Design the outer half of a toy mecanum wheel's hub, which traps eight free-turning rollers. Datum: the wheel's middle plane and axis, z outward, mm.

Roller axes cross the middle plane at radius 25.4, every 45° from 0° (+x), and lean 45°: going outward they run counter-clockwise, seen from outside. Each roller is a barrel 14.2 across, 12 at its ends 10.3 from the middle; then a 9 mm collar to 11.9 and a 3.9 stub to 15.5. This half holds the outer stubs.

The inner half meets it at z 0 with a 5.4 spigot on the axis and a 2 mm dowel at (−8.6,0), both 1.2 high. Its three 2.3 mm screws, at radius 8.6 and at 0°, 120° and 240°, reach 6.8 into this half. The wheel's screw, head 4.4, seats on the spigot from outside.

Rolling radius 32.0 at least; knock 50 N on one roller. 200,000 a year, no slides.

Knocks point to polycarbonate, injection moulded. The difficulty is eight seats at 45° without slides. Each pocket is 4.2 mm wide round the 3.9 mm stub and opens along the wheel's axis, so the mould parts in a straight pull and the hub closes straight over the rollers. The wall outside it runs on along the axis, so the stub can't be pushed out sideways.

The rim is a saw-tooth: one flank passes beside a roller, 7.9 mm from its axis, and the other carries the next roller's socket. It stays within 31.1 mm of the axis, about 1 mm inside the rolling radius. A 1 mm gusset ties each pleat to a central drum of 14 mm radius.

The drum is hollow with 1.2 mm walls and six ribs. Its three screw bosses have 2.05 mm pilots for the 2.3 mm screws, wide because polycarbonate cracks under hoop stress. The centre bore lets the wheel screw's head through to the spigot.

The model, in build123d:

```python
"""Outer hub right."""

import functools
import math
from build123d import *

DRAFT = 1.0
RIB_DRAFT = 0.6
CORNER_R, ROOT_R = 0.6, 0.3  # in the corners between walls, and at the roots of ribs and bosses
PILOT_D = 1.9
BOSS_D = 5.0
HEAD_ROOM = 5.2
HUB_PILOT_D = 2.05  # wider, because polycarbonate cracks
ROLLERS, ROLLER_ANGLE, ROLLER_CIRCLE_R = 8, 45, 25.4
CORE_L = 31.0
HUB_H, HUB_WALL = 14.0, 1.2
LOBE_R, LOBE_FROM, LOBE_TO = 3.45, 12.3, 4.6  # the socket round a stub, where it starts along the roller, and how near its wall comes to the wheel's middle
POCKET_R, POCKET_END, STUB_END_Y = 2.1, CORE_L / 2 + 0.2, 10.5
FLANK_GAP = 7.9  # from a roller's axis to the flank beside it
HUB_RIM, RIM_BEVEL = [(27.4, 2.0), (28.9, 6.0), (28.9, 11.4), (28.1, 13.1), (26.6, 14.3), (22.7, 16.2)], [(27.6, HUB_H), (36.0, HUB_H - 6.4)]
DRUM_R = 14.0
KEEL_R, FOLD_R = 1.0, 0.9  # under a pleat: its ridge, and the folds beside it
HUB_RIB_T, HUB_RIB_ANGLE, HUB_RIB = 1.0, 39, [(13.4, 5.0), (14.6, 5.0), (22.0, 8.2), (22.0, 13.2), (13.4, 13.2)]  # a gusset from the drum to the crease of each pleat
HUB_SCREWS = 3
HUB_SCREW_R = 8.6
SPOKES = 6
SPIGOT_D = 5.4
DOWEL_D = 2.0
HUB_PLAY = 0.2
SUB, KEEP = Mode.SUBTRACT, Mode.INTERSECT


def point(axis, u, v, w):
    """A point of a sketch across that axis: (y, z) across x, (x, z) across y, (x, y) across z."""
    return {"x": (w, u, v), "y": (u, w, v), "z": (u, v, w)}[axis]


def ring(axis, points, at):
    return [point(axis, u, v, at) for u, v in points]


def rect(u0, u1, v0, v1):
    return [(u0, v0), (u1, v0), (u1, v1), (u0, v1)]


def turned(u, v, degrees):
    a = math.radians(degrees)
    return u * math.cos(a) - v * math.sin(a), u * math.sin(a) + v * math.cos(a)


def lean(height, draft=DRAFT):
    return abs(height) * math.tan(math.radians(draft))


def inset(points, by):
    """The polygon with each side moved inward."""
    corners = [Vector(*p) for p in points]
    way = math.copysign(1, sum(a.cross(b).Z for a, b in zip(corners, corners[1:] + corners[:1])))
    normals = [Vector(0, 0, way).cross(b - a).normalized() for a, b in zip(corners, corners[1:] + corners[:1])]
    moved = [p + (m + n) * (by / (1 + m.dot(n))) for p, m, n in zip(corners, normals[-1:] + normals, normals)]
    return [(p.X, p.Y) for p in moved]


def outline(axis, points, at=0):
    return Face(Wire.make_polygon(ring(axis, points, at)))


def faceted(*rings):
    """A loft of flat facets through polygons."""
    panes = [rings[0], rings[-1]]
    for low, high in zip(rings, rings[1:]):
        for k in range(len(low)):
            a, b, c, d = (Vector(p) for p in (low[k - 1], low[k], high[k], high[k - 1]))
            flat = abs((b - a).cross(c - a).normalized().dot(d - a)) < 1e-8
            panes += [(a, b, c, d)] if flat else [(a, b, c), (a, c, d)]
    return Solid(Shell([Face(Wire.make_polygon(p)) for p in panes])).fix()


def pad(axis, points, start, end, draft=0.0):
    """The polygon extruded from start to end, narrowing by the draft."""
    return faceted(ring(axis, points, start), ring(axis, inset(points, lean(end - start) and math.copysign(lean(end - start, abs(draft)), draft)), end))


def boss(axis, at, d, start, end, draft=0.0):
    """A round of diameter d at start, narrowing by the draft toward end."""
    plane, length = Plane(point(axis, *at, start), z_dir=point(axis, 0, 0, end - start)), abs(end - start)
    return Solid.make_cone(d / 2, d / 2 - lean(length, draft), length, plane) if draft else Solid.make_cylinder(d / 2, length, plane)


def pilot(axis, at, start, end, d=PILOT_D, draft=RIB_DRAFT):
    """A cored hole with a lead-in at its mouth."""
    return boss(axis, at, d, start, end, draft) + boss(axis, at, d + 0.6, start, start + math.copysign(0.4, end - start), 45)


def turning(points):
    """Half section (r, z) of a round piece."""
    return outline("y", points)


def round_ended(axis, a, b, d, at):
    """A slot from centre a to centre b."""
    a, b = Vector(point(axis, *a, at)), Vector(point(axis, *b, at))
    along = (b - a).normalized() * (d / 2)
    across = Vector(point(axis, 0, 0, 1)).cross(along)
    return Face(Wire([Edge.make_line(a - across, b - across), Edge.make_three_point_arc(b - across, b + along, b + across),
                      Edge.make_line(b + across, a + across), Edge.make_three_point_arc(a + across, a - along, a - across)]))


def inside_corners(part, where=lambda middle: True):
    """The edges at which the part's faces meet in a hollow crease, chosen by where their middles lie."""
    normals, corners = {}, []
    for face in part.faces():
        for edge in face.edges():
            if where(middle := edge @ 0.5):
                normal = face.normal_at(middle)
                if edge in normals and normal.cross(normals[edge]).dot(edge % 0.5) < -0.2:
                    corners.append(edge)
                normals[edge] = normal
    return corners


def roller_plane(k, hand=1):
    """z along roller k of a wheel, x outward, from the roller's middle."""
    return Rot(Z=k * 360 / ROLLERS) * Pos(ROLLER_CIRCLE_R, 0, 0) * Rot(X=-hand * ROLLER_ANGLE)


def hub_blank(low, high):
    return pad("z", [turned(36, 0, 10 + k * 360 / ROLLERS) for k in range(ROLLERS)], low, high)


def pleat(wall):
    """The V in the rim, between the end of one roller and the side of the next."""
    beyond_end = roller_plane(0) * pad("z", rect(-30, 30, -30, 30), POCKET_END + wall, 50)
    beside_next = roller_plane(1) * pad("y", rect(-30, 30, -30, 30), -FLANK_GAP - wall, -50)
    wedge = beyond_end & beside_next & hub_blank(0, HUB_H + wall)
    return wedge.fillet(CORNER_R if wall else KEEL_R, wedge.edges().filter_by(lambda e: abs((e % 0).Z) > 0.05).sort_by(SortBy.LENGTH)[-1:])


def rim_bevel():
    return Solid.revolve(turning([*RIM_BEVEL, (RIM_BEVEL[1][0], HUB_H)]), 360, Axis.Z)


def lobe():
    """The socket for one stub. Its wall runs on along the axle, so that the stub can't be pushed out sideways."""
    plan = lambda z: round_ended("z", (ROLLER_CIRCLE_R, 0), (ROLLER_CIRCLE_R, STUB_END_Y), 2 * (LOBE_R - lean(HUB_H - z, RIB_DRAFT)), z)
    wall = Solid.make_loft([plan(z).outer_wire() for z in (HUB_H, LOBE_TO)], ruled=True)
    return wall & roller_plane(0) * pad("z", rect(-30, 30, -30, 30), LOBE_FROM, POCKET_END + HUB_WALL / 2)


def pocket():
    """The stub's seat: it opens along the axle, so that the hub leaves its mould and closes over the rollers in a straight line."""
    def section(depth):
        flare = lean(depth)
        return round_ended("z", (0, flare), (0, 0.1 + lean(depth, ROLLER_ANGLE) + flare), 2 * (POCKET_R + flare), POCKET_END - depth).outer_wire()

    seat = Solid.make_loft([section(0), section(POCKET_END - LOBE_FROM + 1)], ruled=True)
    return roller_plane(0) * seat.fillet(ROOT_R, seat.edges().group_by(Axis.Z)[-1])


def hub_rib():
    return Rot(Z=HUB_RIB_ANGLE) * (pad("y", HUB_RIB, -1, 1) & pad("z", rect(0, 30, -HUB_RIB_T / 2, HUB_RIB_T / 2), 0, HUB_H, -RIB_DRAFT))


def dish():
    """The hollow in a hub half's face."""
    hollow = boss("z", (0, 0), 2 * (DRUM_R - HUB_WALL + lean(HUB_H + 1, 2)), HUB_H + 1, HUB_WALL, 2)
    return hollow.fillet(CORNER_R, hollow.edges().sort_by(Axis.Z)[:1])


def in_dish(at):
    return math.hypot(at.X, at.Y) < DRUM_R


def hub_screws():
    return [turned(HUB_SCREW_R, 0, k * 360 / HUB_SCREWS) for k in range(HUB_SCREWS)]


@functools.cache
def hub_flange():
    rim = [turned(*p, k * 360 / ROLLERS) for k in range(ROLLERS) for p in HUB_RIM]
    round_the_hub = lambda feature: [Rot(Z=k * 360 / ROLLERS) * feature for k in range(ROLLERS)]
    with BuildPart() as flange:
        add(hub_blank(HUB_H - HUB_WALL, HUB_H))
        add(round_the_hub(pleat(0)))
        add(boss("z", (0, 0), 2 * (DRUM_R + lean(HUB_H, 2)), HUB_H, 0, 2))
        fillet(inside_corners(flange.part, lambda at: math.hypot(at.X, at.Y) > DRUM_R + 2), FOLD_R)
        add(round_the_hub(lobe()))
        fillet(inside_corners(flange.part), CORNER_R)
        add(round_the_hub(hub_rib()))
        fillet(inside_corners(flange.part), ROOT_R)
        add(pad("z", rim, HUB_H, -1, DRAFT), mode=KEEP)
        add(round_the_hub(pleat(HUB_WALL)), mode=SUB)
        add(rim_bevel(), mode=SUB)
        add(round_the_hub(pocket()), mode=SUB)
        add(dish(), mode=SUB)
    return flange.part


def handed(shape, hand):
    return shape if hand > 0 else shape.mirror(Plane.XZ)


@functools.cache
def outer_hub(hand):
    with BuildPart() as hub:
        add(handed(hub_flange(), hand))
        add(boss("z", (0, 0), SPIGOT_D + 2.8, 1, HUB_H - 6, DRAFT))
        fillet(inside_corners(hub.part, in_dish), CORNER_R)
        add([Rot(Z=(k + 0.5) * 360 / SPOKES) * pad("z", rect(3.4, DRUM_R - 0.8, -0.55, 0.55), 1, HUB_H - 8, RIB_DRAFT) for k in range(SPOKES)])
        add([boss("z", at, BOSS_D, 1, 8.8, DRAFT) for at in hub_screws()])
        fillet(inside_corners(hub.part, in_dish), ROOT_R)
        add(pilot("z", (0, 0), 0, HUB_WALL, SPIGOT_D + HUB_PLAY, 0), mode=SUB)
        add(boss("z", (0, 0), HEAD_ROOM + 0.3, HUB_H - 6, HUB_WALL, DRAFT), mode=SUB)
        add([pilot("z", at, 0, 7.6, HUB_PILOT_D) for at in hub_screws()], mode=SUB)
        add(boss("z", (-HUB_SCREW_R, 0), DOWEL_D + HUB_PLAY, 0, HUB_WALL), mode=SUB)
    return hub.part


result = outer_hub(1)
```
